- Keeps the filament solid until just above a printer's melt zone.
- Datum: the lower end, z up the axis.
- Below: a heat break with an M7 × 1 thread 11 long, then a plain nose 5.7 across that ends 14.8 up. It brings in 3.5 W.
- Through the middle: a guide tube 4 mm across, down to the heat break. Its collet at the top has a shank 8 across and 6.5 long, pressed in.
- Mount: a neck 12 across from z 33 to 39, between collars 16 across.
- The lowest fin stands in a round opening of 23.2, which ends at z 2.3. From there to z 30 is the air's room, whose nearest walls are 11.7 from the axis.
- Air at up to 30 °C is blown across it from the side.
- The filament's bore must stay under about 60 °C.
- 6,000 a year.

Every interface is round and on one axis, so this is a turned part. 6061 conducts well and cuts cleanly.

Eleven fins 22 across and 1 thick, at 2.5 pitch, stand on a 10 mm core. Their faces add up to 11 × 2 × π/4 × (22² − 10²) = 6,600 mm². At 30 W/m²K, 3.5 W warms them by about 18 K, to 48 °C in the warmest air. The core leaves 1.5 mm of wall round the M7 thread.

The thread is 12.8 deep, and a 6 mm bore goes on to a floor at 14.8, where the heat break's nose seats. Above it a 4.2 bore guides the tube. The collet's seat is bored to 7.98, which gives a press fit with 0.02 of interference on the brass shank. By the elastic sum the 2 mm wall at the neck then sees about 120 MPa, and 6061-T6 yields at about 276. A seat of 7.92, with 0.08 of interference, would take that wall to about 470 MPa.

Fins, mount and collet seat are cut in one chucking, so they share an axis; the thread follows from the other end.

CAD program (FreeCAD, mm):

```python
"""Heat sink."""

import FreeCAD as App
import Part
from FreeCAD import Vector

EDGE_BREAK = 0.3
TAP_RUN_OUT = 2
SINK_D, SINK_L, SINK_CORE, FINS, FIN_T, FIN_PITCH = 22, 42.7, 10, 11, 1, 2.5
COLLAR_D = 16
NECK_D = 12
NECK_Z = (33, 39)
TUBE_BORE = 4.2
COLLET_SEAT_D = 7.98  # 0.02 of interference on the collet's shank; much more makes the neck yield
COLLET_L = 6.5
M7 = 7
BREAK_COLD = 14.8
SINK_THREAD_L = BREAK_COLD - TAP_RUN_OUT


def turned(profile):
    """A half section (radius, z), revolved about z."""
    points = [Vector(r, 0, z) for r, z in profile]
    section = Part.Face(Part.makePolygon(points + points[:1]))
    return section.revolve(Vector(0, 0, 0), Vector(0, 0, 1), 360)


FIN_GROOVES = [FIN_T + k * FIN_PITCH for k in range(FINS + 1)]
FINNED_L = FIN_GROOVES[FINS - 1]

sink = turned([(0, 0), (SINK_D / 2, 0), (SINK_D / 2, FINNED_L), (COLLAR_D / 2, FINNED_L), (COLLAR_D / 2, NECK_Z[0]), (NECK_D / 2, NECK_Z[0]),
               (NECK_D / 2, NECK_Z[1]), (COLLAR_D / 2, NECK_Z[1]), (COLLAR_D / 2, SINK_L), (0, SINK_L)])

groove_w = FIN_PITCH - FIN_T
for z in FIN_GROOVES:
    groove = Part.makeCylinder(SINK_D, groove_w, Vector(0, 0, z))
    groove = groove.cut(Part.makeCylinder(SINK_CORE / 2, groove_w, Vector(0, 0, z)))
    sink = sink.cut(groove)

bore = turned([(0, 0), (M7 / 2, 0), (M7 / 2, SINK_THREAD_L), ((M7 - 1) / 2, SINK_THREAD_L), ((M7 - 1) / 2, BREAK_COLD),
               (TUBE_BORE / 2, BREAK_COLD), (TUBE_BORE / 2, SINK_L - COLLET_L), (COLLET_SEAT_D / 2, SINK_L - COLLET_L),
               (COLLET_SEAT_D / 2, SINK_L - EDGE_BREAK), (COLLET_SEAT_D / 2 + EDGE_BREAK, SINK_L), (0, SINK_L)])

result = sink.cut(bore).removeSplitter()
Part.show(result)
```
